Five leads must travel from a motor's potted winding to a socket further back, past a brake armature that turns at 2,000 rpm. This piece guides them along the housing's wall. Datum: the potting's rear face z = 0, rear toward -z, x outward.

- Housing: bore 120; the piece is bonded to it.
- Its foot stands in the potting; copper lies 4 mm below the surface.
- Three leads of 3.2 come up 45.5 from the axis, at -30°, 0° and +30° from x. Two of 1.4 come up at radius 44, near +15°.
- Armature: 94 across, from z = -19 rearward; its hub, 80 across, from z = -12. Brake body: 100 across, from z = -25.
- Socket: 26 wide, its shoulder at z = -42.5; its tail, 6 long, is bonded inside this piece.
- Winding heat, class 180; 4,000 a year.

The housing's own wall can be the lid, so this is an open tray. It draws radially from a simple two-part mould, with 1° on its sides and no side cores. PPS with 40% glass stands the potting's heat.

The foot is 58 wide and its floor starts 38 from the axis, so it takes in all five leads. It sinks 3.5 mm into the potting, which leaves 0.5 above the copper. The floor then ramps out over 19 mm to radius 50.7, just where the armature begins. That leaves 3.7 mm to the armature and 0.7 to the brake's fixed body. Meanwhile the sides close in to 26, the socket's width.

Walls are 1.5 thick, and 1.3 where the sides slant inward. The rim follows the bore with 0.1 of play on the diameter, for the bond. The gate is at the foot, where the potting hides its mark.

The model, in CadQuery:

```python
"""Lead duct."""

import math
import cadquery as cq

SPIGOT_L = 9
FLANGE_T = 18
TUBE_L = 302
REAR_BORE = 120
SHIELD_X = -FLANGE_T - TUBE_L
STACK_X, STACK_L = -57, 160
POTTING_L = 26
DUCT_WALL, DUCT_FOOT, DUCT_FOOT_W, DUCT_FOOT_R, DUCT_RAMP, DUCT_R, DUCT_DRAFT, DUCT_PLAY = 1.5, 3.5, 58, 38, 19, 50.7, 1, 0.1
DRAWER_W = 26
DRAWER_PLAY = 0.5
DRAWER_PLUG_L = 11
DRAWER_SOCKET_L = 14
DRAWER_TAIL_L = 6
DRAWER_AT = SPIGOT_L + DRAWER_PLUG_L + DRAWER_PLAY
DUCT_L = STACK_X - STACK_L - POTTING_L - SHIELD_X - DRAWER_AT - DRAWER_SOCKET_L


def lean(height, degrees):
    return height * math.tan(math.radians(degrees))


def duct_solid(inset, past):
    """The duct's outside, or its room; z = 0 is the potting's rear face, and x points outward."""
    ends, rim = (DUCT_FOOT + past, -DUCT_L - past), (REAR_BORE - DUCT_PLAY) / 2 + past
    foot, floor, wide, narrow = DUCT_FOOT_R + inset, DUCT_R + inset, DUCT_FOOT_W / 2 - inset, DRAWER_W / 2 - inset
    plan = [(wide, ends[0]), (wide, -5), (narrow, DRAWER_TAIL_L + 2 - DUCT_L), (narrow, ends[1])]

    def outline(more):
        return [(y + more, z) for y, z in plan[::-1]] + [(-y - more, z) for y, z in plan]

    more = lean(DUCT_FOOT_R, DUCT_DRAFT)
    walls = (
        cq.Workplane("YZ", origin=(REAR_BORE / 2 - DUCT_FOOT_R, 0, 0))
        .polyline(outline(-more)).close()
        .workplane(offset=2 * DUCT_FOOT_R)
        .polyline(outline(more)).close()
        .loft(ruled=True)
    )
    ramp = inset / 3
    return (
        cq.Workplane(cq.Plane(origin=(0, 0, 0), xDir=(0, -1, 0), normal=(-1, 0, 0)))
        .polyline([(rim, ends[0]), (foot, ends[0]), (foot, ramp), (floor, ramp - DUCT_RAMP), (floor, ends[1]), (rim, ends[1])])
        .close()
        .revolve(180, (0, 0, 0), (0, 1, 0))
        .intersect(walls)
    )


def make_lead_duct():
    """A tray that stands in the potting and is bonded to the tube: it takes the stator's leads past the brake's armature to their socket."""
    return duct_solid(0, 0).cut(duct_solid(DUCT_WALL, 1))


result = make_lead_duct()
```
